The gripper we buy does not fit the arm's tool face, so we need an adapter, 40 a year.

Arm side: ISO 9409-1-50-4-M6. That is four M6 threads on a 50 mm circle, at 45° to the pin, and a 31.5 mm centring recess. A 6 mm pin on the same circle stands 6 mm proud. The face is 72 mm across. The recess is open to the inside of the wrist, where the joint's electronics sit.

Gripper side: a flat round foot, 72 mm across and 6 mm thick, with four 4.5 mm holes at the corners of a 60 × 20 mm rectangle. The 60 mm side runs parallel to the line from the centre to the pin. The foot's screws go in from the gripper's side, and it must sit flat.

The wrist can apply 54 N m peak. Every millimetre of thickness adds to the arm's lever, so keep it short. It works in rain.

The two screw patterns do not overlap, so a single disc can hold both. I turn it from 6061-T6, 72 mm across to match its neighbours, drill and tap it in a jig, and anodise it.

A 4 mm boss, 31.46 mm in diameter, centres it in the arm's recess. A 6.1 mm hole fits over the pin and sets the angle.

The disc is solid in the middle, to keep rain out of the wrist: a 14 mm bore would save 6 g and leave an open way to the electronics. Its arm side is coated with sealant all over when it goes on, and the four M6 screws are set in sealant, under their heads and on their threads. Rain that creeps under the gripper's foot can still run down the pin hole and the M4 threads, but it stops at that coat. So the foot needs no sealant, and the gripper comes off without opening the wrist.

The disc is 10 mm thick. That sinks the four M6 heads flush, so the gripper's foot sits flat over them, and leaves full thread for the gripper's four M4 screws, which are tapped right through. At 54 N m of twist each M6 carries 54/(4 × 0.025) = 540 N and each M4 54/(4 × 0.0316) = 427 N.

The M4 holes lie 31.6 mm from the centre, which leaves 2.4 mm of metal outside them. A disc under about 67 mm would break into them. The order of assembly follows from the shape: the disc goes on the arm first, then the gripper on the disc.

The part in build123d (millimetres):

```python
"""Gripper coupling."""

import math
from build123d import *

TOOL_D = 72
TOOL_PCD = 50
TOOL_RECESS = 31.5
TOOL_PIN = 6
COUPLING_T = 10
GRIPPER_SCREWS = (60, 20)
CLEAR = {3: 3.4, 4: 4.5, 5: 5.5, 6: 6.6, 8: 9.0, 10: 11.0}
SUNK_HEAD = 2.24  # ISO 10642: head diameter over thread diameter
DOWN = (Align.CENTER, Align.CENTER, Align.MAX)
FLIP = Rot(180, 0, 0)


def polar(r, angle, about=(0, 0)):
    return about[0] + r * math.cos(math.radians(angle)), about[1] + r * math.sin(math.radians(angle))


def ring_of(pcd, count, start=0):
    return [polar(pcd / 2, start + 360 * k / count) for k in range(count)]


def corners(pitch, about=(0, 0)):
    return [(about[0] + i * pitch[0] / 2, about[1] + j * pitch[1] / 2) for i in (-1, 1) for j in (-1, 1)]


def heading(a, b):
    return math.degrees(math.atan2(b[1] - a[1], b[0] - a[0]))


def half_section(*points):
    """Half of a round piece: corners (radius, z), or (radius, z, chamfer)."""
    path = []
    for before, here, after in zip((points[-1], *points), points, (*points[1:], points[0])):
        if len(here) == 2:
            path.append(here)
        else:
            path += [polar(here[2], heading(here, other), here) for other in (before, after)]
    with BuildSketch(Plane.XZ) as section:
        Polygon(*path, align=None)
    return section.sketch


def at_height(points, z, flip=False):
    return [Pos(x, y, z) * (FLIP if flip else Location()) for x, y in points]


def drilled(d, depth):
    Cylinder(d / 2, depth, align=DOWN, mode=Mode.SUBTRACT)


def sunk(d, depth):
    """Clearance hole and countersink for an ISO 10642 screw."""
    drilled(CLEAR[d], depth)
    with Locations((0, 0, 0.5)):
        Cone(CLEAR[d] / 2, SUNK_HEAD * d / 2 + 0.5, (SUNK_HEAD * d - CLEAR[d]) / 2 + 0.5, align=DOWN, mode=Mode.SUBTRACT)


with BuildPart() as coupling:  # solid in the middle, it closes the wrist against rain; its arm side and the M6 screws are set in sealant
    revolve(half_section((0, -4), (TOOL_RECESS / 2 - 0.02, -4, 0.5), (TOOL_RECESS / 2 - 0.02, 0), (TOOL_D / 2, 0, 0.5), (TOOL_D / 2, COUPLING_T, 0.5), (0, COUPLING_T)), Axis.Z)
    with Locations(*at_height(ring_of(TOOL_PCD, 4, 45), COUPLING_T)):
        sunk(6, COUPLING_T)
    with Locations(*at_height(corners(GRIPPER_SCREWS), COUPLING_T)):
        drilled(4, COUPLING_T)
    with Locations((TOOL_PCD / 2, 0, COUPLING_T)):
        drilled(TOOL_PIN + 0.1, COUPLING_T)

result = coupling.part
```
